Under each motor pod of a spraying drone hangs a nozzle on a flexible joint. Design the fixed piece between pod and joint, which also takes in the liquid.

Take the pod's flat underside as zero. It has bosses for two 2.9 mm tapping screws, 14.5 mm either side of the centre, square to the arm. The supply comes from the arm's side through a bought fitting with a 6 mm long M6 thread and a flat sealing ring.

The silicone joint's upper face lies 20 mm below zero, on the centre. Its socket is 8.6 mm in bore and 10 mm deep, with a 4 mm passage beyond. A band 7 mm wide clamps it.

The pump can reach 8 bar. Crop pushes the nozzle with about 4 N, 250 mm below the pod. The liquid is farm chemical. 720 a year.

Acetal resists the liquid and takes a clean thread, and most of this piece is round, so it is turned from rod. The side port is milled and the screw holes are drilled in a jig.

A 37 mm flange, 4 mm thick, spreads the crop's push. That is 4 x 0.25 = 1 N m, or about 30 N a screw. The body below is 23 mm across, which just lets the screw heads pass.

The port lies 12 mm down, with a 12 mm flat for the sealing ring and M6 thread 7 mm deep. It meets a 4 mm bore from below.

The lower end is a barb 10 mm long. Its crest is 10 mm across, and behind it a 9 mm neck gives the 7 mm band its place. At 8 bar the liquid pushes the joint off with 0.8 x 78.5 = 63 N, which barb and band resist together.

The model, in OpenSCAD:

```openscad
// Nozzle root.

$fn = 96;
eps = 0.01;

PORT_PITCH = 1;     // M6
SCREW_CLEAR = 3.4;  // M3
NOZZLE_FLANGE_D = 37;
NOZZLE_FLANGE = 4;
NOZZLE_BODY_D = 23;
NOZZLE_BODY = 20;
NOZZLE_SCREW_Y = 14.5;
NOZZLE_PORT = 12;
PORT_SEAT = 12;
PORT_THREAD = 6;
PORT_TAP = 7;
BARB_L = 10;        // length
BARB_CONE = 3;      // cone's length
BARB_STEP = 0.5;    // step from crest to neck, on the radius
BARB_GRIP = 0.2;    // step from neck to tip, on the radius
ROOT_BARB_D = 10;   // crest's diameter
ROD_BORE = 4;

NOZZLE_SCREWS = [[0, -NOZZLE_SCREW_Y], [0, NOZZLE_SCREW_Y]];

// From the end of a spigot: a cone, and behind it the neck onto which the clamp squeezes the silicone.
function barb(d, end, way) =
    let (neck = d / 2 - BARB_STEP)
    [
        [neck - BARB_GRIP, end],
        [d / 2, end + way * BARB_CONE],
        [neck, end + way * BARB_CONE],
        [neck, end + way * BARB_L]
    ];

NOZZLE_ROOT_L = NOZZLE_BODY + BARB_L;
ROOT_BARB = barb(ROOT_BARB_D, -NOZZLE_ROOT_L, 1);
NOZZLE_PROFILE = [
    [NOZZLE_BODY_D / 2, -NOZZLE_BODY],
    [NOZZLE_BODY_D / 2, -NOZZLE_FLANGE],
    [NOZZLE_FLANGE_D / 2, -NOZZLE_FLANGE],
    [NOZZLE_FLANGE_D / 2, 0]
];
NOZZLE_FACE = NOZZLE_BODY_D / 2 - 2;

// A round hole, open at z = 0 and running up to the given depth.
module hole(d, depth) {
    translate([0, 0, -eps])
        cylinder(d = d, h = depth + eps);
}

module port() {
    translate([-NOZZLE_FACE, 0, -NOZZLE_PORT])
        rotate([0, 90, 0]) {
            // a flat seat for the fitting's sealing ring
            translate([0, 0, -3])
                hole(PORT_SEAT, 3);
            hole(PORT_THREAD, PORT_TAP);
            hole(PORT_THREAD - PORT_PITCH, NOZZLE_FACE);
        }
}

difference() {
    rotate_extrude()
        polygon(concat([[0, -NOZZLE_ROOT_L]], ROOT_BARB, NOZZLE_PROFILE, [[0, 0]]));

    translate([0, 0, -NOZZLE_ROOT_L])
        hole(ROD_BORE, NOZZLE_ROOT_L - NOZZLE_PORT + 3);

    port();

    for (spot = NOZZLE_SCREWS)
        translate([spot[0], spot[1], -NOZZLE_FLANGE])
            hole(SCREW_CLEAR, NOZZLE_FLANGE + eps);
}
```
